The head of a pallet stopper carries the lever that pallets strike; 400 a year. The datum is the rod's axis and shoulder, x upstream. The rod is 32 mm, with an M28 x 1.5 end 10.5 mm long. The lever, 19.8 mm wide, turns on an 8 mm pin at x = 23, 26 mm up, which takes 3.7 kN in a blow. A fixed 8 mm guide rod at x = -26 stops rotation. Two bushes, 7 mm across and 10 mm long, stand at x = 23, y = ±6.3 mm, from 3 mm up. A lock stirrup pivots on M3 screws at x = 15, 6 mm up, on faces at y = ±19.5 mm. M8 x 1 sensors sit at x = 23, 44 mm up, on both sides. An absorber cap, 25 mm across, starts 11 mm up and needs a radial M4 locking screw.

Two ears, a fork and several bosses around one bore would mean cutting away most of a steel block. I cast it to shape in steel by the lost-wax process, with stock only where it fits something, then machine and nickel plate it.

The ears are 20.1 mm apart for the 19.8 mm lever and 38 mm over their outsides, about 9 mm each. The blow puts 1,850 N on each, or 1,850/(8 × 8.95) = 26 MPa in the pin holes. Their inner top edges are chamfered to lead the lever in.

Below, a 32 mm recess 5 mm deep fits over the rod, so the thread doesn't have to centre the head. The M28 thread runs through the table above, and an M5 set screw locks it. The fork's slot is 8.1 mm wide and open at the back for the guide rod. The bushes enter from below and stop on a lip with a 5.5 mm hole.

The part in FreeCAD (millimetres):

```python
"""Lever holder. z = 0 is the underside of its collar, 5 mm below the rod's shoulder."""

import FreeCAD as App
import Part
from FreeCAD import Vector
from math import acos, atan2, cos, degrees, dist, radians, sin, tan

EDGE, LEAD_IN = 0.3, 0.5  # broken edges; chamfers at bores and spigots
PITCH = {2.5: 0.45, 3: 0.5, 4: 0.7, 5: 0.8, 6: 1, 8: 1.25}  # ISO metric coarse
GUIDE_R = 26
HOLDER_W, HOLDER_FRONT, CAST_R = 38, 34.3, 0.8
COLLAR_D, COLLAR_SEAT = 37, 5
TABLE_Z, CHIN_Z, FLOOR_Z = (6, 16), 8, 18.7
FORK_X, FORK_W, FORK_SLOT, FORK_ROOT = -31, 19, 8.1, -20.3
WING_X, WING_W, WING_ARC = -19.5, 30, (-15, -4)
EAR_BACK, EAR_KNEE, EAR_R, EAR_ROOT_R, EAR_GAP, CAP_ROOM_R = 12.5, 33, 7, 2.5, 20.1, 14.5
PIVOT_X, PIVOT_H, SENSOR_H, SENSOR_SINK_D = 23, 31, 49, 9  # the ears take M8 x 1 inductive sensors
EAR_LEAD_IN, LOCK_LIP_D = 0.8, 5.5  # the lock bushes stop on a lip
LOCK_X, LOCK_H, BOSS_R, BOSS_T = 15, 11, 4, 0.5
TICK_R, TICK_L, TICK_W, TICK_DEPTH, TICKS = 15.5, 2.6, 1.2, 0.4, (90, 135, 180, 225, 270)
CAP_LOCK_ANGLE, CAP_LOCK_H, CAP_LOCK_FACE, CAP_LOCK_SPOT, CAP_LOCK_BOSS = 56, 18.4, 20, 4.5, 7
ROD_D = 32
ROD_THREAD = 28
LEVER_PIN_D = 8
LOCK_PIN_Y = 6.3
LOCK_BUSH_D = 7
LOCK_BUSH_L = 10
BOSS_Y = HOLDER_W / 2 + BOSS_T
ORIGIN = Vector(0, 0, 0)
UP = Vector(0, 0, 1)


def polar(r, angle, centre=(0, 0)):
    return centre[0] + r * cos(radians(angle)), centre[1] + r * sin(radians(angle))


def tangent(a, ra, b, rb):
    """The ends of the line that touches two circles, on the left of the way from a to b."""
    side = degrees(atan2(b[1] - a[1], b[0] - a[0]) + acos((ra - rb) / dist(a, b)))
    return polar(ra, side, a), polar(rb, side, b)


LOCK_PINS = [(PIVOT_X, -LOCK_PIN_Y), (PIVOT_X, LOCK_PIN_Y)]
OUT = Vector(*polar(1, CAP_LOCK_ANGLE), 0)


def disc(d, z0, z1, at=(0, 0)):
    return Part.makeCylinder(d / 2, z1 - z0, Vector(*at, z0))


def hole(d, depth, mouth, into, point=False):
    """A hole from its mouth along into, flat-bottomed or with a 140 degree drill point."""
    shape = Part.makeCylinder(d / 2, depth, mouth, into)
    if point:
        shape = shape.fuse(Part.makeCone(d / 2, 0, d / 2 * tan(radians(20)), mouth + into * depth, into))
    return shape


def tapped(m, depth, mouth, into, pitches=3):
    """A blind thread, drilled so many pitches deeper."""
    drilled = hole(m - PITCH[m], depth + pitches * PITCH[m], mouth, into, point=True)
    return hole(m, depth, mouth, into).fuse(drilled)


def countersink(d, mouth, into):
    return Part.makeCone(d / 2, d / 2 - 1, 1, mouth, into)


def edges_at(shape, *centres):
    """The edges with their centres at these points."""
    return [e for e in shape.Edges if any(e.CenterOfMass.distanceToPoint(c) < 1e-3 for c in centres)]


def prism(edges, along):
    return Part.Face(Part.Wire(edges)).extrude(along)


def side_view(points, y=0):
    """The points of a side view (x, z)."""
    return [Vector(x, y, z) for x, z in points]


def slot(a, b, width, along):
    """A slot between the centres of its round ends, extruded along a vector."""
    r = width / 2
    end = (b - a).normalize() * r
    side = along.cross(end).normalize() * r
    return prism([
        Part.LineSegment(a - side, b - side).toShape(),
        Part.Arc(b - side, b + end, b + side).toShape(),
        Part.LineSegment(b + side, a + side).toShape(),
        Part.Arc(a + side, a - end, a - side).toShape(),
    ], along)


def table(z0, z1):
    half = [(FORK_X, FORK_W / 2), (WING_X, FORK_W / 2), (WING_X, WING_W / 2), (WING_ARC[0], WING_W / 2)]
    start = (WING_ARC[1], HOLDER_W / 2)
    # the wing's arc leaves the side of the holder tangentially
    dx, dy = start[0] - half[-1][0], start[1] - half[-1][1]
    r = (dx ** 2 + dy ** 2) / (2 * dy)
    middle = polar(r, 90 + degrees(atan2(dy, dx)), (start[0], start[1] - r))
    places = [start, (LOCK_X + BOSS_R, HOLDER_W / 2), (LOCK_X + BOSS_R, 0), (FORK_X, 0), *half]
    points = [Vector(x, y, z0) for x, y in places]
    arc = Part.Arc(points[-1], Vector(*middle, z0), points[0]).toShape()
    solid = prism(Part.makePolygon(points).Edges + [arc], UP * (z1 - z0))
    solid = solid.makeFillet(1.5 * CAST_R, edges_at(solid, *[Vector(x, y, (z0 + z1) / 2) for x, y in half]))
    return solid.fuse(solid.mirror(ORIGIN, Vector(0, 1, 0))).removeSplitter()


def ears():
    top, back, front = (PIVOT_X, SENSOR_H), (EAR_BACK, EAR_KNEE), (HOLDER_FRONT, EAR_KNEE)
    rise, fall = tangent(back, 0, top, EAR_R)[1], tangent(top, EAR_R, front, 0)[0]
    root = (EAR_BACK, TABLE_Z[1])
    points = side_view([rise, back, root, (0, TABLE_Z[1]), (0, CHIN_Z), (HOLDER_FRONT, CHIN_Z), front, fall],
                       -HOLDER_W / 2)
    crest = Vector(PIVOT_X, -HOLDER_W / 2, SENSOR_H + EAR_R)
    arc = Part.Arc(points[-1], crest, points[0]).toShape()
    solid = prism(Part.makePolygon(points).Edges + [arc], Vector(0, HOLDER_W, 0))
    solid = solid.makeFillet(EAR_ROOT_R, edges_at(solid, *side_view([root])))
    return solid.makeFillet(10, edges_at(solid, *side_view([back, front])))


def holder_collar():
    """The collar, blended into the table above it."""
    r, top = COLLAR_D / 2, TABLE_Z[0]
    blend = (r + CAST_R, top - CAST_R)
    points = side_view([(r + CAST_R, top), (r + 2 * CAST_R, top), (0, CHIN_Z), (0, 0), (r, 0), (r, top - CAST_R)])
    arc = Part.Arc(points[-1], *side_view([polar(CAST_R, 135, blend)]), points[0]).toShape()
    profile = Part.Face(Part.Wire(Part.makePolygon(points).Edges + [arc]))
    return profile.revolve(ORIGIN, UP, 360).common(table(0, CHIN_Z))


def lock_bosses():
    points = side_view([(LOCK_X + BOSS_R, LOCK_H), (LOCK_X + BOSS_R, TABLE_Z[0]),
                        (LOCK_X - BOSS_R, TABLE_Z[0]), (LOCK_X - BOSS_R, LOCK_H)], -BOSS_Y)
    arc = Part.Arc(points[-1], Vector(LOCK_X, -BOSS_Y, LOCK_H + BOSS_R), points[0]).toShape()
    return prism(Part.makePolygon(points).Edges + [arc], Vector(0, 2 * BOSS_Y, 0))


def holder_casting():
    """The holder as cast."""
    p = table(*TABLE_Z).fuse(ears()).removeSplitter()
    sides = [e for e in p.Edges
             if abs(abs(e.CenterOfMass.y) - HOLDER_W / 2) < 1e-3 and e.CenterOfMass.z > TABLE_Z[1] + 1e-3]
    rim = [e for e in p.Edges
           if abs(e.BoundBox.ZMin - TABLE_Z[1]) < 1e-3 and abs(e.BoundBox.ZMax - TABLE_Z[1]) < 1e-3
           and e.CenterOfMass.x < EAR_BACK - EAR_ROOT_R - 1e-3]
    p = p.makeFillet(CAST_R, sides + rim)
    p = p.makeFillet(CAST_R, edges_at(p, Vector(LOCK_X + BOSS_R, 0, CHIN_Z)))
    p = p.fuse(holder_collar()).removeSplitter()
    p = p.fuse(lock_bosses()).removeSplitter()
    # boss of the absorber's lock screw
    cap_boss = slot(Vector(0, 0, 2 * TABLE_Z[1] - CAP_LOCK_H), Vector(0, 0, CAP_LOCK_H),
                    CAP_LOCK_BOSS, OUT * CAP_LOCK_FACE)
    p = p.fuse(cap_boss).removeSplitter()
    p = p.cut(Part.makeBox(HOLDER_W, EAR_GAP, SENSOR_H, Vector(PIVOT_X - HOLDER_W / 2, -EAR_GAP / 2, FLOOR_Z)))
    room = disc(2 * CAP_ROOM_R, TABLE_Z[1], PIVOT_H)
    room = room.makeFillet(CAST_R, [e for e in room.Edges if isinstance(e.Curve, Part.Circle)])
    p = p.cut(room)
    p = p.cut(slot(Vector(FORK_X - FORK_SLOT, 0, TABLE_Z[0]), Vector(FORK_ROOT - FORK_SLOT / 2, 0, TABLE_Z[0]),
                   FORK_SLOT, UP * (TABLE_Z[1] - TABLE_Z[0])))
    reach = (TICK_L - TICK_W) / 2
    for a in TICKS:  # damping scale
        p = p.cut(slot(Vector(*polar(TICK_R - reach, a), TABLE_Z[1]), Vector(*polar(TICK_R + reach, a), TABLE_Z[1]),
                       TICK_W, UP * -TICK_DEPTH))
    return p.removeSplitter()


funnel = EAR_GAP / 2 + EAR_LEAD_IN
funnel_x, funnel_z = PIVOT_X - HOLDER_W / 2, SENSOR_H + EAR_R
diamond = Part.makePolygon([
    Vector(funnel_x, -funnel, funnel_z),
    Vector(funnel_x, 0, funnel_z - funnel),
    Vector(funnel_x, funnel, funnel_z),
    Vector(funnel_x, 0, funnel_z + funnel),
    Vector(funnel_x, -funnel, funnel_z),
])

cuts = [
    disc(ROD_THREAD, 0, TABLE_Z[1]),
    disc(ROD_D, 0, COLLAR_SEAT),
    countersink(ROD_D + 2 * LEAD_IN, ORIGIN, UP),
    prism(diamond.Edges, Vector(HOLDER_W, 0, 0)),  # leads the lever in between the ears
]
for pin in LOCK_PINS:
    cuts += [
        disc(LOCK_LIP_D, CHIN_Z, FLOOR_Z, pin),
        disc(LOCK_BUSH_D, CHIN_Z, CHIN_Z + LOCK_BUSH_L, pin),
        disc(LOCK_BUSH_D + 2 * EDGE, TABLE_Z[0], CHIN_Z, pin),
        countersink(LOCK_BUSH_D + 2 * EDGE, Vector(*pin, CHIN_Z), UP),
    ]
cuts += [
    hole(LEVER_PIN_D, HOLDER_W, Vector(PIVOT_X, -HOLDER_W / 2, PIVOT_H), Vector(0, 1, 0)),
    hole(8, HOLDER_W, Vector(PIVOT_X, -HOLDER_W / 2, SENSOR_H), Vector(0, 1, 0)),
]
for side in (-1, 1):
    inward = Vector(0, -side, 0)
    cuts += [
        countersink(LEVER_PIN_D + 2 * EDGE, Vector(PIVOT_X, side * HOLDER_W / 2, PIVOT_H), inward),
        countersink(SENSOR_SINK_D, Vector(PIVOT_X, side * HOLDER_W / 2, SENSOR_H), inward),
        tapped(3, 7, Vector(LOCK_X, side * BOSS_Y, LOCK_H), inward),
    ]
cuts += [
    hole(5, GUIDE_R, Vector(0, 0, LOCK_H), Vector(-1, 0, 0)),
    hole(4, CAP_LOCK_FACE, Vector(0, 0, CAP_LOCK_H), OUT),
    hole(CAP_LOCK_SPOT, HOLDER_W, Vector(*polar(CAP_LOCK_FACE, CAP_LOCK_ANGLE), CAP_LOCK_H), OUT),
]

holder = holder_casting()
for tool in cuts:
    holder = holder.cut(tool)

result = holder.removeSplitter()
Part.show(result)
```
